This plate closes the upper frame of a guide robot and carries the mast for its screen and head. Datum: the mast's axis, y forward.

- Below: four posts with M8 threads at (±125, 25) and (±125, −85).
- Above: a 60 mm square mast with M8 threads at (±21, ±21). A cable loom about 20 mm thick passes down its middle.
- Cover brackets are screwed on from above with M5, at radii of 169 and 181 mm, 36 degrees to either side of straight ahead and straight behind.
- A loom bracket is screwed on from below with M5 at (−4.5, −30) and (−13, −38.5).
- The cover leaves a radius of 205 mm, but 202 mm at the rubber strip in each of its two side seams.
- A visitor's lean puts 100 N on the mast, 390 mm behind its axis. The head, 760 mm up, should then sway less than 5 mm.
- Indoors; 40 a year.

Sway decides the thickness, not strength. The lean makes 39 N m, and each side of the plate takes half of it in twist over the 95 mm between mast and posts. With 189 mm of width and 8 mm of thickness that is 0.13 degrees, or about 1.7 mm at the head. A 5 mm plate would give about 7 mm and miss the limit.

It is a laser-cut aluminium disc of 396 mm, which carries the brackets' outer screws at 181 mm and stays 7 mm inside the cover and 4 mm inside its seam strips. A 34 mm hole passes the loom. Two slots of 130 x 66 mm, ahead of the mast and behind it, take out 0.3 kg; the load runs sideways from mast to posts, so they cost little stiffness. The M5 threads are tapped straight into the plate.

The model, in OpenSCAD:

```openscad
// Top plate.

$fn = 96;

SIDES = [1, -1];
CLEAR_8 = 9;  // ISO 273, medium

WALL = 3;
CONE_SCREW_TURN = 36;
CONE_SCREWS = [[257, 300], [197, 611]];  // the cover's two rows of screws: radius of their sunk seats, height above the ground
BRACKET_HOLES = [-13, -25];
TOP_T = 8;
TOP_R = 198;
UPPER_POSTS = pairs([[125, 25], [125, -85]]);
MAST_PORTS = pairs([[21, 21], [21, -21]]);
MAST_WAY = 34;
LOOM_CLIP = [20, 1.4, 12, 5.3];
CLIP_REACH = 8;
BRACKET_SCREW = 5;
SLOT = [130, 66];

// Each point and its twin on the other side.
function pairs(points) = [for (p = points, side = SIDES) [side * p.x, p.y]];

// A point in plan, so many degrees round from straight behind (-y) toward +x.
function polar(radius, turn) = [radius * sin(turn), -radius * cos(turn)];

function quartered(turn) = [turn, -turn, 180 - turn, turn - 180];

function bracket_holes(radius) =
    [for (turn = quartered(CONE_SCREW_TURN), x = BRACKET_HOLES) polar(radius - WALL + x, turn)];

module holes(points, d) {
    for (p = points)
        translate(p) circle(d = d);
}

module slot(length, width) {
    hull()
        for (side = SIDES)
            translate([side * (length - width) / 2, 0]) circle(d = width);
}

module loom_bracket() {
    rotate(45)
        translate([-LOOM_CLIP[0] / 2 - LOOM_CLIP[1], -LOOM_CLIP[0] / 2 - CLIP_REACH])
            children();
}

linear_extrude(TOP_T)
    difference() {
        circle(TOP_R, $fn = 360);
        for (y = [120, -135])
            translate([0, y]) slot(SLOT.x, SLOT.y);
        holes(concat(UPPER_POSTS, MAST_PORTS), CLEAR_8);
        circle(d = MAST_WAY);
        holes(bracket_holes(CONE_SCREWS[1][0]), BRACKET_SCREW);
        loom_bracket() holes([for (x = BRACKET_HOLES) [x, 0]], BRACKET_SCREW);
    }
```
